A flat steel lock rod slides 23.3 mm up and down behind the door of an outdoor cabinet, and eight guides hold it to the door, 64,000 a year. Measured from the top of the 11 mm door boss on which each guide sits, with a blind pilot 3.5 mm wide and 10.5 mm deep, the rod's near face runs 0.4 mm away; the rod is 30 mm wide and 3.04 mm thick, has a lengthwise slot 8.5 mm wide over the boss, and the cabinet's wall stands 13 mm off. A hook holds the rod back with 125 N, up to 17 mm from the middle between two guides 120 mm apart, and so pulls them away from their bosses.

A guide here is a shouldered spacer: it must hold the rod close to the door but never clamp it. The shank is 3.54 mm high, 0.5 mm more than the rod's thickness, so the screw can be driven tight and the rod still slides. At 8 mm across, it keeps the rod in line sideways with 0.5 mm of play in the slot.

The flange takes the pull, at most 125 x 77 / 120, about 80 N. It is 18 mm across and 3 mm thick, and overlaps the rod by some 4.7 mm on either side of the slot.

The head of the 4.2 x 13 mm screw sits in a recess 1.5 mm deep. That puts about 8 mm of screw into the boss, where a flat flange would leave 6.5 mm.

PA6-GF30 doesn't rust and slides on steel without grease. The guide is round, so it can go on at any angle, and at this number injection moulding is the obvious choice.

The part in build123d (millimetres):

```python
"""Rod guide. z = 0 is the flange's face away from the door, z runs toward the door, and the top of the boss is at z = 6.54."""

from build123d import *

DRAFT = 1
DOOR_CLEAR = 4.8
STRIP = 3.04
ROD_PLAY = 0.5
GUIDE_SHANK = 8
GUIDE_FLANGE = (18, 3)
GUIDE_SINK = 1.5


def prism(length, width, height, corner=0, at=(0, 0, 0), draft=DRAFT):
    """A block that stands on `at`, or hangs from it if its height is negative, and narrows by the draft."""
    with BuildPart() as block:
        with BuildSketch():
            if not corner:
                Rectangle(length, width)
            elif 2 * corner == length == width:
                Circle(corner)
            elif 2 * corner == width:
                SlotOverall(length, width)
            else:
                RectangleRounded(length, width, corner)
        extrude(amount=abs(height), taper=draft)
    return Pos(at) * Rot(180 * (height < 0), 0, 0) * block.part


def post(d, height, at=(0, 0, 0), draft=DRAFT):
    return prism(d, d, height, d / 2, at, draft)


def guide_sink():
    return post(8.6, GUIDE_SINK, draft=3)


with BuildPart() as guide:
    add(post(*GUIDE_FLANGE))
    add(post(GUIDE_SHANK, STRIP + ROD_PLAY, (0, 0, GUIDE_FLANGE[1])))
    add(guide_sink(), mode=Mode.SUBTRACT)
    Hole(DOOR_CLEAR / 2)

result = guide.part
```
